- Turns a track wheel, while a separate flipper shaft runs through its middle.
- Datum: the robot's centre plane; positions run outward along the axle.
- Ball bearings 40 × 62 × 12 at 109–121 and 160–172; a 45 mm lip seal at 172–179.
- Chain sprocket at 95.35–109: bore 40.1 mm, with four inward dogs 7.9 mm wide that reach in to 33 mm diameter.
- Wheel: seats at 188, 44 mm bore, six M5 screws on a 57 mm circle.
- Flipper shaft: 22 mm, but 27.4 mm at its widest, slid through endways. Its bearing 20 × 37 × 9 sits at 197–206 and needs 0.4 mm of float. Its seals are 22 × 35 × 7 at 188.5 and 30 × 37 × 4 at 207.
- A clutch occupies the space up to 91.
- Loads: 55 N·m; 1.64 kN from the chain at 98; 1.23 kN at 170; 450 N from the flipper at 231.
- Wet grit outside. 120 a year.

The flipper shaft must pass, so the axle is a tube. A 33 mm bore clears its 27.4 mm, and the 40 mm bearings leave a wall of 3.5 mm. At 55 N·m this wall sees 8 MPa in shear. The flipper's 450 N reaches the axle through the shaft's bearing, at 201.5; as the shaft runs on to a like bearing on the robot's other side, it comes to 450 × 432.5 / 403 = 483 N there. Bending about the outer bearing is 1,230 × 4 + 483 × 35.5 = 22 N·m, or about 6.5 MPa. The chain, on a 66.9 mm pitch circle, pulls with 1,640 N, 17 mm inboard of the inner bearing's middle: 28 N·m, or about 8 MPa. Turned 7075 has ample reserve, and hard anodising protects the seal's land.

Four slots, 8 mm wide, run in from the inner end for the sprocket's dogs. Each dog presses with about 750 N. A circlip groove inboard of the sprocket keeps sprocket and inner bearing on the axle, and the 45 mm shoulder rests against the outer bearing. The clutch leaves room for a collar of only 1.9 mm beyond the groove, half of what DIN 471 asks for the clip's full load; cut by the slots, it still sees only 6 MPa in shear for each kilonewton of side load.

A 68 mm flange, 7.5 mm thick, has the six M5 threads. The nose beyond it centres the wheel outside and holds the shaft's bearing inside. The seat's floor lies at 196.6, which gives the 0.4 mm of float.

CAD program (CadQuery, mm):

```python
"""Drive axle."""

import cadquery as cq

SPIGOT_Y = 109
AXLE_BEARING = (40, 62, 12)
AXLE_SEAL = (45, 62, 7)
SEAT_PRESS = 0.01
OUTER_BEARING_Y = 160
AXLE_BORE, AXLE_FLANGE_D, AXLE_FLANGE_Y, WHEEL_SEAT_Y, NOSE_D, NOSE_Y = 33, 68, 180.5, 188, 44, 212
CLIP_T, CLIP_GROOVE, CLIP_END = 1.75, 37.5, 3.75  # clip and groove to DIN 471 for a 40 shaft; CLIP_END runs from the sprocket's face to the tube's end
WHEEL_PCD = 57
SHAFT_BODY_D = 22
SHAFT_SHOULDER = 197
SHAFT_BEARING = (20, 37, 9)
SHAFT_SEAL = (SHAFT_BODY_D, 35, 7)
SHAFT_SEAL_Y, SHAFT_FLOAT = 188.5, 0.4  # the float takes up the hull's width
DOGS = 4
DOG_W = 8
DOG_FLOOR = SPIGOT_Y + 0.3
CHAIN_Y = 98
SPROCKET_T = 5.3


def half_section(*corners):
    """The section to revolve about z, from corners (r, z) or (r, z, chamfer)."""
    points = []
    for k, corner in enumerate(corners):
        here = cq.Vector(*corner[:2])
        beside = [cq.Vector(*corners[j % len(corners)][:2]) for j in (k - 1, k + 1)]
        points += [here + (p - here).normalized() * corner[2] for p in beside] if len(corner) > 2 else [here]
    return cq.Workplane("XZ").polyline(points).close()


def axle(clip_face):
    r, land, seat, shoulder = (AXLE_BEARING[0] + SEAT_PRESS) / 2, AXLE_SEAL[0] / 2, (SHAFT_BEARING[1] - SEAT_PRESS) / 2, OUTER_BEARING_Y + AXLE_BEARING[2]
    groove, end, floor, gland = clip_face - CLIP_T - 0.1, clip_face - CLIP_END, SHAFT_SHOULDER - SHAFT_FLOAT, SHAFT_SEAL[1] / 2
    tube = half_section((AXLE_BORE / 2, end, 0.5), (r, end, 0.8), (r, groove), (CLIP_GROOVE / 2, groove), (CLIP_GROOVE / 2, clip_face), (r, clip_face),
                        (r, shoulder), (land, shoulder, 0.8), (land, AXLE_FLANGE_Y), (AXLE_FLANGE_D / 2, AXLE_FLANGE_Y, 0.5), (AXLE_FLANGE_D / 2, WHEEL_SEAT_Y, 0.5),
                        (NOSE_D / 2 - 0.03, WHEEL_SEAT_Y), (NOSE_D / 2 - 0.03, NOSE_Y, 0.8), (seat, NOSE_Y, 0.8),
                        (seat, floor), (gland, floor, 0.3), (gland, SHAFT_SEAL_Y), (AXLE_BORE / 2, SHAFT_SEAL_Y)).revolve(360, (0, 0, 0), (0, 1, 0))
    wheel_holes = (
        cq.Workplane("XY", origin=(0, 0, AXLE_FLANGE_Y))
        .polarArray(WHEEL_PCD / 2, 0, 360, 6)
        .circle(5 / 2)
        .extrude(WHEEL_SEAT_Y - AXLE_FLANGE_Y)
    )
    return tube.cut(wheel_holes)


dogs = (
    cq.Workplane("XY")
    .polarArray(AXLE_BORE / 2, 0, 360, DOGS)
    .rect(AXLE_BORE / 2, DOG_W)
    .extrude(DOG_FLOOR)
)

result = axle(CHAIN_Y - SPROCKET_T / 2).cut(dogs)
```
